For its instant trip, a breaker uses the field round one straight conductor to pull a hinged steel armature. The conductor is 10 wide and 2 thick; take its back face as datum. A thermal strip 8.5 wide and 1 thick lies on its front. The armature plate is 17 wide and covers heights 12.5 to 26 above the panel. It hinges 34.5 up, stands 13° open and must close on a face 4.3 in front of the datum. It has to overcome 44 N mm of spring at a current between 1,000 and 1,500 A. Behind the datum, the same conductor returns with its near face 3.2 away and must stay outside the magnetic loop. The fixed half of this magnet is wanted, 400,000 a year.

A U of soft steel round the front conductor alone makes it one full turn. The web passes through the 3.2 gap behind it: at 2 mm thick it leaves 1.2 to the returning conductor. The web is resistance welded to the back face, so no screw is needed.

The legs are 17 over their outsides, matching the armature. The 13 between them leaves 1.5 beside the conductor and 2.25 beside the thermal strip. They end 4.3 in front of the datum, so the closed armature stays 1.3 clear of the strip. The height of 13.5 matches the plate.

DC01 is magnetically soft enough and bends to a 1 mm inside radius. The open gap averages about 3.5 mm, wider than the 2 mm pole edges, so much of the pull comes from stray flux and the trip current has to be tested.

The part in build123d (millimetres):

```python
"""Magnet yoke.

x runs across from the conductor's middle, y to the front, z up from the panel. The datum, the front conductor's back face, lies at y = -42.4.
"""

from build123d import *

DRAFT = 0.5
BAY_X, BAY_U = 10.4, 48  # half width and half length of a pole's bay
RISER_U = 47.6
STEEL_T = 1.2
STEEL_R = 0.8
HEATER_T = 2
HEATER_R = 1.6
HEATER_U = HEATER_T + 2 * HEATER_R - RISER_U  # back face of the front conductor: the datum
MAGNET_X, MAGNET_T, MAGNET_R, POLE_U, POLE_H = 8.5, 2, 1, -38.1, (12.5, 26)


def outline(*corners):
    """A face through corners (a, b) or (a, b, radius)."""
    with BuildSketch() as sketch:
        Polygon(*[corner[:2] for corner in corners], align=None)
        for corner in corners:
            if corner[2:]:
                fillet(sketch.vertices().sort_by_distance((*corner[:2], 0))[0], corner[2])
    return sketch.sketch


def mirrored(*corners):
    """Corners of the right half, and those of the left half after them."""
    return [*corners, *[(-a, *rest) for a, *rest in reversed(corners) if a]]


def drafted(plan, h0, h1, mode=Mode.ADD, taper=DRAFT):
    """A plan view, extruded from h0 and narrowing toward h1."""
    start, solids = Plane.XY.offset(h0), []
    for face in plan.faces():
        solid = Solid.extrude(start * face, (0, 0, h1 - h0))
        walls = solid.faces().filter_by(lambda wall: abs(wall.normal_at().Z) < 0.5)
        solids.append(solid.draft(walls, start, taper if h1 > h0 else -taper) if taper else solid)
    add(solids, mode=mode)


def block(xs, us, h0, h1, radius=0, mode=Mode.ADD, taper=DRAFT):
    with BuildSketch() as plan, Locations((sum(xs) / 2, sum(us) / 2)):
        size = abs(xs[1] - xs[0]), abs(us[1] - us[0])
        RectangleRounded(*size, radius) if radius else Rectangle(*size)
    drafted(plan.sketch, h0, h1, mode, taper)


def about(middle, half):
    return middle - half, middle + half


def channel(plane, half, web, leg, t=STEEL_T, r=STEEL_R):
    """A long U of strip, twice `half` wide outside, with its web's outside at `web` and its legs' ends at `leg`."""
    inner = web + t * (1 if leg > web else -1)
    return extrude(plane * outline(*mirrored((half, web, r + t), (half, leg), (half - t, leg), (half - t, inner, r))), 70, both=True)


with BuildPart() as part:
    channel(Plane.XY, MAGNET_X, HEATER_U - MAGNET_T, POLE_U, MAGNET_T, MAGNET_R)
    block(about(0, BAY_X), (-BAY_U, 0), *POLE_H, mode=Mode.INTERSECT, taper=0)

result = part.part
```
